The cruise motor of a survey drone bolts to a plate at the tail. That plate is your part. It also has to draw heat from the motor, a 900 W unit.

All positions are from the motor's axis.
- Motor: four M3 threads on a 25 mm circle, at 45° to the vertical. Shaft and a 7 mm clip stand 2 mm out of its base.
- Tail: a round flange, 65 mm across. Four metal spacers, 4.5 mm wide, lead to M3 threads on a 57 mm circle, also at 45°.
- A nylon plate ahead has lips 1.8 mm high, which must stand in openings. Three are 8 x 12 mm, long side across the radius, 16 mm out at 90, 180 and 270°. One, at 0°, is 15 mm wide and runs from 12 mm out to the rim.
- Thrust 30 N, torque 0.8 N m.
- 300 a year, outdoors.

Heat and a lasting screw grip both ask for metal. Aluminium sheet, 2 mm thick, conducts well and is just thicker than the lips, so the screws clamp only motor base, sheet and spacers. Nylon in that stack would creep and let them loosen.

The part is flat, so the laser cuts it whole: a 65 mm disc with 3.4 mm holes on both circles and a 10 mm hole for shaft and clip. It is then anodised against the weather. The openings follow the lips with 0.25 mm of play all round, and the wide one runs out through the rim.

Four arms remain between the openings. Each carries 7.5 N over the 16 mm between the screw circles, 120 N mm. The narrowest section, beside a motor screw, is about 6 mm wide, or 4 mm³, which gives 30 MPa. That is well within the aluminium's strength.

The part in build123d (millimetres):

```python
"""Pusher firewall. Carries the motor and spreads its heat. Its screws clamp metal only: the motor's base in the middle, spacers on the inserts at the rim."""

from build123d import *

MOTOR_PCD = 25
SHAFT_HOLE = 10
CUP_FLANGE = (65, 5)
POD_PCD = 57
FIREWALL_T = 2
LINER = 1
PHASE_R = 16  # the pusher's leads, from its axis


def pod_holes(motor_holes, rim_holes):
    """For the shaft and the screws."""
    with BuildSketch() as holes:
        Circle(SHAFT_HOLE / 2)
        for circle, d in ((MOTOR_PCD, motor_holes), (POD_PCD, rim_holes)):
            with PolarLocations(circle / 2, 4, 45):
                Circle(d / 2)
    return holes.sketch


def pod_windows(grow=0):
    """For the cooling air and the leads."""
    with BuildSketch() as windows:
        with PolarLocations(PHASE_R, 3, 90, 270):
            RectangleRounded(6 + 2 * grow, 10 + 2 * grow, 2 + grow)
        with Locations((PHASE_R - 3 - grow, 0)):
            RectangleRounded(CUP_FLANGE[0], 13 + 2 * grow, 1 + grow, align=(Align.MIN, Align.CENTER))
        Circle(CUP_FLANGE[0] / 2, mode=Mode.INTERSECT)
    return windows.sketch


with BuildPart() as firewall:
    with BuildSketch():
        Circle(CUP_FLANGE[0] / 2)
        add(pod_holes(3.4, 3.4), mode=Mode.SUBTRACT)
        add(pod_windows(LINER + 0.25), mode=Mode.SUBTRACT)
    extrude(amount=FIREWALL_T)

result = firewall.part
```
